The electronics case on the left knee of a walking exoskeleton needs a front lid that also carries the circuit board.

The case's front is 54 mm wide and 61 high, with 3 mm corner radii. Take its centre as datum. Four 2.2 x 6.5 mm tapping screws enter the case 23.5 mm to either side and 27 mm above and below.

The board is 32 x 50 mm and 1.6 thick. Its two fixing holes are at mid-height, one 16.5 mm toward the wearer's other leg and one 8.5 mm away from it. The same size of screw holds it, put in from behind. Solder joints stand up to 2 mm off the board toward the lid.

It sees dust, sweat and the odd knock, but no working load. Ten a year.

Ten lids a year don't pay for a mould, so it is printed in PA12 from powder, which also takes tapping screws well.

The lid is a 2 mm plate of the case's own outline, 54 x 61 with 3 mm corners. Its four screw holes are 2.5 mm, and each screw has 4.5 mm left to bite in the case.

Two posts, 5.2 mm across and 4 high, hold the board off the plate, which leaves 2 mm over the solder joints. Their 1.8 mm pilot holes run on through the plate. That gives 6 mm of depth for the 4.9 mm of screw that passes the board, so at nominal length the tip stays 1.1 mm inside the front face. These screws may be up to 0.8 mm over length, and the longest, with 5.7 mm past the board, still ends 0.3 mm inside. With 3 mm posts it would stand 0.7 mm out of the lid as a sharp point. The case has room for the board at this height.

With the board on the lid, both come off together for service.

The model, in CadQuery:

```python
"""Module lid left.

x points backward, y to the wearer's right, z up, from an origin on the knee's axis.
The centre of the case's front lies at (-41, 10, 69.5). The sizes below are the right lid's, which is mirrored at the end.
"""

import cadquery as cq

TUBE = 30
HALF = TUBE / 2
MODULE_X = (-41, -HALF)
MODULE_Y = (-37, 17)
MODULE_Z = (39, 100)
LID_T = 2
MODULE_MID_Y, MODULE_MID_Z = sum(MODULE_Y) / 2, sum(MODULE_Z) / 2
LID_SCREWS = (23.5, 27)
KNEE_BOARD_Y = -14
KNEE_HOLES = ((-12.5, 0), (12.5, 0))
BOARD_GAP = 4  # keeps the tip of even the longest board screw inside the lid

LID_HOLES = [(MODULE_MID_Y + s * LID_SCREWS[0], MODULE_MID_Z + t * LID_SCREWS[1]) for s in (-1, 1) for t in (-1, 1)]
BOARD_POSTS = [(KNEE_BOARD_Y + y, MODULE_MID_Z + z) for y, z in KNEE_HOLES]


def make_module_lid_right():
    x = MODULE_X[0]
    front = cq.Workplane("YZ", origin=(x - LID_T, 0, 0))
    rear = cq.Workplane("YZ", origin=(x, 0, 0))
    return (
        front.center(MODULE_MID_Y, MODULE_MID_Z)
        .rect(MODULE_Y[1] - MODULE_Y[0], MODULE_Z[1] - MODULE_Z[0])
        .extrude(LID_T)
        .edges("|X")
        .fillet(3)
        .copyWorkplane(rear)
        .pushPoints(BOARD_POSTS)
        .circle(5.2 / 2)
        .extrude(BOARD_GAP)
        .copyWorkplane(front)
        .pushPoints(BOARD_POSTS)
        .circle(1.8 / 2)
        .cutBlind(LID_T + BOARD_GAP)
        .copyWorkplane(front)
        .pushPoints(LID_HOLES)
        .circle(2.5 / 2)
        .cutBlind(LID_T)
    )


def make_module_lid_left():
    return make_module_lid_right().mirror("XZ")


result = make_module_lid_left()
```
